A control box slides 500 mm out of a cart's end. Behind it, your tray must hold the loops of slack cable; one per cart, 100 a year.

Datum: front face of a cross beam, cart's centre line, floor.

- The tray is welded to that face. The fixed floor ahead of it ends 228 mm in front of the face, with its top 142 mm above the floor; loops must slide across without a step.
- Cradle posts ahead have their inner faces 275 mm off the centre.
- The loops take up to 170 mm of length.
- Eight cables of 7 and 9 mm leave sideways, five left and three right, 300 mm above the floor. Each must be gripped, in an M16 gland 21 mm across with a 22 mm nut.
- A stub aerial with an M16 stud, 60 mm long, needs open air below, at least 45 mm above the rail head, which is 20 mm above the floor.

Road dirt and rain reach this area.

The tray needs a smooth floor and two walls that can hold glands. A U bent from 3 mm S235 gives both in two folds, and it welds straight to the cross beam.

It is 550 mm wide, in line with the posts' inner faces, and 226 mm long, which leaves a 2 mm gap to the fixed floor. Its inside floor is 142 mm up, level with that floor, so the loops meet no step. The cables drag over the floor's front edge whenever the box slides, and a square edge can chafe their sheaths. So its upper corner is rounded to 1 mm along the whole width, and on up the inside of both walls, before the tray is painted. Front and top stay open, so cables can be laid in.

The walls are 191 mm high and put the gland holes 30 mm below their upper edge. The holes are 16.5 mm, at 38 mm steps on the left wall, so the 22 mm nuts have room. The right wall has three, 76 mm apart.

The aerial hangs through a 16.5 mm hole in the floor, 30 mm from the right side. Its tip is 79 mm above the floor, 59 mm over the rail head.

The model, in CadQuery:

```python
"""Cable tray. A U about the middle of its underside, its back edge on y = 0. A gland in its wall grips each cable that trails; its floor carries the aerial."""

import cadquery as cq

deck_length = 3600
overhang = 12
seam_y = 560  # the deck is three lengths of plate, to suit the cutting table
end_t = 15
web_t = 20
end_y = deck_length / 2 - overhang - end_t  # inner face of the end plates
cross_ys = (-1000, -seam_y, seam_y, 880)
stringer_x = 315
cradle_y = 25 - end_y  # set back, so that the deck meets an obstacle before any knob
post = 40
cradle_t = 6
cradle_z = 136
cradle_lip = 10
slide_length = 500
trough_half, trough_t, trough_top, trough_gap = stringer_x - post, 3, 330, 2
trough_z, trough_y = cradle_z + cradle_t - trough_t, cross_ys[0] - web_t / 2
trough_l = trough_y - (cradle_y + slide_length + cradle_lip + trough_gap)
trough_gland_z, trough_pitch = 300, 38
trough_glands = {name: (side, trough_y - 50 - k * trough_pitch) for name, side, k in (  # wall, and place along it
    ("plus", -1, 0), ("minus", -1, 1), ("motor 2", -1, 2), ("motor 1", -1, 3), ("pendant", -1, 4), ("brake", 1, 0), ("beacon", 1, 2), ("charger", 1, 4))}
aerial_x = trough_half - 30
aerial_y = trough_y - 180
gland_hole = 16.5
trough_round = 1  # on the front edge, as the cables drag over it


def mirrored(half):
    return half + [(-x, y) for x, y in reversed(half)]


inner, height = trough_half - trough_t, trough_top - trough_z
profile = mirrored([(trough_half, 0), (trough_half, height), (inner, height), (inner, trough_t)])
tray = (
    cq.Workplane("XZ")
    .polyline(profile)
    .close()
    .extrude(trough_l)
    .edges("|Y").edges("<<Z[1]").fillet(trough_t)
    .edges("|Y").edges("<Z").fillet(2 * trough_t)
    .edges(cq.selectors.NearestToPointSelector((0, -trough_l, trough_t)))
    .fillet(trough_round)  # runs on up the inside of both walls
)

for wall in (-1, 1):
    tray = (
        tray.copyWorkplane(cq.Workplane("YZ", origin=(wall * trough_half, 0, 0)))
        .pushPoints([(y - trough_y, trough_gland_z - trough_z) for side, y in trough_glands.values() if side == wall])
        .circle(gland_hole / 2)
        .cutBlind(-wall * trough_t)
    )

tray = (
    tray.copyWorkplane(cq.Workplane("XY", origin=(0, 0, trough_t)))
    .pushPoints([(aerial_x, aerial_y - trough_y)])
    .hole(gland_hole, trough_t)
)

result = tray
```
